- Turns the rotation of a motor's screw into the pull that bends a prosthetic thumb.
- Distances run along the screw from the motor's nose, toward the thumb's root:
  - steel screw M3 x 0.35, PTFE-coated, ends at 13 mm
  - guide sleeve, 7 mm bore, ends at 16.5 mm
  - link pin, 2.5 x 6 mm, hardened, square to the screw: at 23.7 mm with the thumb open, 17.2 mm when closed
- Link: steel sheet 2.28 mm thick, whose thickness scatters; its eye has a radius of 2.8 mm and swings about the pin. It also keeps the nut from turning.
- Pull: up to 555 N, standing, when the open thumb is pushed back.
- No service grease. 60 a year.

Two places fix the length. Closed, the pin is 17.2 mm from the motor's nose, so the nut may reach back 16.5 mm and keeps 0.7 mm of air. Open, its rear end stands at 7.2 mm and the screw ends at 13, so only the rear 6 mm are threaded; nearly all of that stays engaged. The rest is bored to 3.1 mm for the screw to run into.

Phosphor bronze runs well on coated steel. The outside is 6.95 mm, for a sliding fit in the sleeve.

The front is a fork with a 2.58 mm slot, 0.3 mm wider than the link because rolled sheet varies. The pin is gripped in a reamed 2.48 mm hole. Beside it the two cheeks have about 10 mm² left, and 555 N make 56 MPa, well within what the bronze bears.

It is turned and tapped; then the pin's hole is reamed and the fork slotted.

The model, in CadQuery:

```python
"""Thumb nut. The origin lies where the pin's axis crosses the screw's, not at the motor's nose; z points toward the thumb's root, so the threaded end is at z = -16.5."""

import cadquery as cq

LINK_T = 2.28
THUMB_NUT_D = 7
THUMB_NUT_LENGTH = 16.5
THUMB_PIN_D = 2.5

THUMB_NUT_FORK = LINK_T + 0.3
bore = THUMB_NUT_D
length = THUMB_NUT_LENGTH
pin = THUMB_PIN_D
fork = THUMB_NUT_FORK

d, end = bore - 0.05, 1.2 * pin
profile = [
    (3, -length),
    (d - 0.6, -length),
    (d, 0.3 - length),
    (d, end - 0.3),
    (d - 0.6, end),
    (3.1, end),
    (3.1, 6 - length),
    (3, 6 - length),
]

slot = cq.Workplane("XY", origin=(0, 0, -end - 0.2)).rect(8, fork).extrude(2 * end + 0.2)
pin_hole = cq.Workplane("XZ").circle((pin - 0.02) / 2).extrude(4, both=True)

result = (
    cq.Workplane("XZ")
    .polyline([(diameter / 2, z) for diameter, z in profile])
    .close()
    .revolve(360, (0, 0), (0, 1))
    .cut(slot)
    .cut(pin_hole)
)
```
